- Seals one side of a floating valve ball, 35 mm in diameter with a 20 mm port. Stations are from the ball's centre along the pipe.
- It slides in a 39 mm body bore.
- Behind it is an end cap: flat face at 14.2, then a pocket 31.5 across with its floor at 15.9, and a bore of 22.5.
- An O-ring 24 x 2.5 in that pocket pushes it on the ball with about 300 N and must be held in place by it. The ring wants about 25% squeeze.
- A second O-ring seals cap to body outside the seat. Gas between the two rings must be able to escape towards the ball.
- Line pressure adds up to 260 N through the ball.
- Low friction; vacuum; 100 °C bake.
- 10,000 a year.

PTFE slides on steel with little friction and takes the bake, but it creeps. The O-ring must therefore follow it, and the seat must stay free of the cap. I turn it from tube, which wastes little of the middle.

The disc is 38.9 mm across and runs from 12 to 14.05, so it floats 0.15 mm off the cap. The cord has 1.85 mm left, a squeeze of 26%. A tail 24.5 mm across stretches the ring 2% and keeps it central. The tail ends 0.15 mm above the pocket's floor.

The spherical face runs from the 21.5 mm bore out to 25.5 mm. Its projected area is 147 mm², so 300 N gives 2 MPa, and full line pressure brings it to 3.8 MPa.

One 1.5 mm hole, 17 mm from the axis, passes through the disc outside both pocket and ball contact. It vents the space between the rings.

The part in OpenSCAD (millimetres):

```openscad
// Seat.

$fn = 192;

EDGE = 0.3;
SPIGOT_Z = 14.2;
POCKET_Z = 15.9;
CAVITY_D = 39;
BALL_D = 35;
SEAT_PLAY = 0.1;
SEAT_Z = 12;
SEAT_BORE = 21.5;
TAIL_D = 24.5;
SEAT_FLOAT = 0.15;  // each seat stands off its cap on an O-ring, which presses it on the ball with 300 N
SEAT_VENT_D = 1.5;  // pumps out the room between the seat's O-ring and the body's
SEAT_VENT_R = 17;
SEAT_D = CAVITY_D - SEAT_PLAY;
SEAT_BACK_Z = SPIGOT_Z - SEAT_FLOAT;
TAIL_Z = POCKET_Z - SEAT_FLOAT;
eps = 0.01;

module seat_profile() {
    difference() {
        polygon([
            [SEAT_BORE / 2, SEAT_Z],
            [SEAT_D / 2 - EDGE, SEAT_Z],
            [SEAT_D / 2, SEAT_Z + EDGE],
            [SEAT_D / 2, SEAT_BACK_Z],
            [TAIL_D / 2, SEAT_BACK_Z],
            [TAIL_D / 2, TAIL_Z],  // the tail carries the O-ring
            [SEAT_BORE / 2, TAIL_Z]
        ]);
        circle(d = BALL_D);
    }
}

module seat() {
    difference() {
        rotate_extrude() seat_profile();
        translate([SEAT_VENT_R, 0, SEAT_Z - eps])
            cylinder(d = SEAT_VENT_D, h = SEAT_BACK_Z - SEAT_Z + 2 * eps);
    }
}

seat();
```
